The drone's satellite receiver stands on a thin mast, and this part joins the two. The datum is the mast's axis, at the receiver's flat underside.

The receiver is 58 mm across, weighs 34 g and sticks on with adhesive tape. It contains the compass, so nothing magnetic in your part, and its heading has to be right without adjustment. A peg on its underside, 3 mm across and 2 long, sits 18 mm from the axis, toward the front. Its 3 mm cable leaves 26 mm from the axis at the back and hangs free. The mast is a carbon tube, 6 mm outside, whose top ends 2 mm below the datum. It has a 2 mm cross hole 6 mm below its end, square to the front, for a pin 10 mm long. 200 a year, used outdoors in spray.

The compass rules out ordinary steel, so I turn the dish from 6061-T6 bar and anodise it. At 200 a year that needs no tooling beyond a drill jig and a ring gauge.

The top is a flat disc, 44 mm across and 2 thick, for the tape. It stops at 22 mm radius, so the cable at 26 mm hangs clear of its edge. Underneath, a cone runs down to an 11 mm boss, with a 6.1 mm bore that takes 12 mm of the mast for bonding. The whole part is 14 mm high.

Two holes serve the heading. The 2 mm one crosses the boss 6 mm below the mast's end and takes the pin; the boss is 1 mm wider than the pin is long, so the pin doesn't stick out. The other, 3.1 mm across, takes the receiver's peg 18 mm from the axis. Both are drilled in one jig, so their angle is the same on every piece.

The two holes don't fix the heading by themselves. One round peg leaves the receiver free to turn about it until the tape grips, and each millimetre that the receiver sits off centre turns the compass by 1/18 rad, or 3.2°. So I have a ring gauge made along with the drill jig: bored 44.1 mm for the dish and, above that, 58.1 mm for the receiver, with a slot at the back for the cable. It slides up over the mast from below, before the mast goes on the drone, and holds both in line while the receiver is pressed down. The play of 0.05 mm to a side in each bore and at the peg then leaves at most 0.15/18 rad, or 0.5°.

The model, in FreeCAD, is of the dish alone, since the ring gauge is a tool:

```python
"""Mast dish. z = 0 is the boss's lower end; the receiver's underside lies at z = 14, and +x is the front."""

import FreeCAD as App
import Part
from FreeCAD import Vector

LEAD_IN = 0.5
MAST_D = 6
MAST_PIN_D = 2
MAST_PIN_AT = 6
PEG_D = 3
PEG_X = 18  # one peg can't set the heading: a ring gauge on the dish's edge centres the receiver while it is stuck on
DISH_D, DISH_T, DISH_BOSS_D, DISH_H = 44, 2, 11, 14


def half_section(*points):
    """The (radius, z) outline of a turned piece."""
    outline = [Vector(r, 0, z) for r, z in points]
    return Part.Face(Part.makePolygon(outline + outline[:1]))


dish = half_section((0, 0), (DISH_BOSS_D / 2 - 1, 0), (DISH_BOSS_D / 2, 1), (DISH_BOSS_D / 2, DISH_H - DISH_T - 4), (DISH_D / 2, DISH_H - DISH_T), (DISH_D / 2, DISH_H), (0, DISH_H)).revolve(Vector(0, 0, 0), Vector(0, 0, 1), 360)

mast_hole = Part.makeCylinder((MAST_D + 0.1) / 2, DISH_H - DISH_T)
sink_r = MAST_D / 2 + LEAD_IN
lead_in = Part.makeCone(sink_r, 0, sink_r)
dish = dish.cut(mast_hole).cut(lead_in)

pin_hole = Part.makeCylinder(MAST_PIN_D / 2, DISH_D, Vector(0, -DISH_D / 2, DISH_H - DISH_T - MAST_PIN_AT), Vector(0, 1, 0))
dish = dish.cut(pin_hole)

peg_hole = Part.makeCylinder((PEG_D + 0.1) / 2, DISH_H + 2, Vector(PEG_X, 0, -1))
dish = dish.cut(peg_hole)

result = dish
Part.show(result)
```
